This plunger pumps grease at up to 400 bar in a hand grease gun, and also works as the inlet valve. All positions run along the bore from the inner end of its reamed length.

- Bore: 9 mm, reamed in aluminium; its lead-in starts at 58 mm.
- Inlet port: from 23.5 to 29.5 mm. The plunger must uncover it fully when drawn out.
- Output: at least 1.2 cm³ a stroke.
- O-ring, 9 × 1.5, at 52.5 mm: the plunger never leaves it.
- Drive: a 6 mm rivet across the axis, moving from 66.3 mm (lever shut) to 95.8 mm (open), between lever cheeks 9.4 mm apart. There is 12 mm of free room round the rivet.
- Loads: 2.5 kN along the axis; up to 0.8 kN sideways at the rivet, and 0.65 kN when the rivet stands 29.5 mm out of the bore.
- Must seal by its fit alone.
- 50,000 a year.

The length decides both ends of the stroke. At 64 mm from rivet to tip, the plunger stops 2.3 mm short of the reamed end when shut and clears the port by 2.3 mm when open. It pushes 21.2 mm past the port, which is 1.35 cm³.

The diameter is 8.98 mm. The 0.02 mm of play is the high-pressure seal, so the surface is ground. Steel C45 is turned, cross drilled, hardened where it runs and then ground centreless.

Side load bends it most at the bore's mouth: 650 N × 29.5 mm over a section modulus of 71 mm³ is 270 MPa, plus 40 MPa of thrust. Hardened C45 carries that.

The rivet hole is 6.2 mm, which leaves only 1.4 mm beside it. That is the thin spot, and it needs an endurance test. A 0.6 mm chamfer at the tip leads the plunger through the O-ring.

The model, in CadQuery:

```python
"""Plunger. Tip at z = 0."""

import cadquery as cq

BORE_D = 9
RIVET_HOLE = 6.2
PLUNGER_D, PLUNGER_L, PLUNGER_TOP, PLUNGER_CHAMFER = BORE_D - 0.02, 64, 7, 0.6  # length from the rivet to the tip

plunger = (
    cq.Workplane("XY")
    .circle(PLUNGER_D / 2)
    .extrude(PLUNGER_L + PLUNGER_TOP)
    .edges("%CIRCLE")
    .chamfer(PLUNGER_CHAMFER)
)
rivet_hole = (
    cq.Workplane("XZ", origin=(0, 0, PLUNGER_L))
    .circle(RIVET_HOLE / 2)
    .extrude((BORE_D + 1) / 2, both=True)
)

result = plunger.cut(rivet_hole)
```
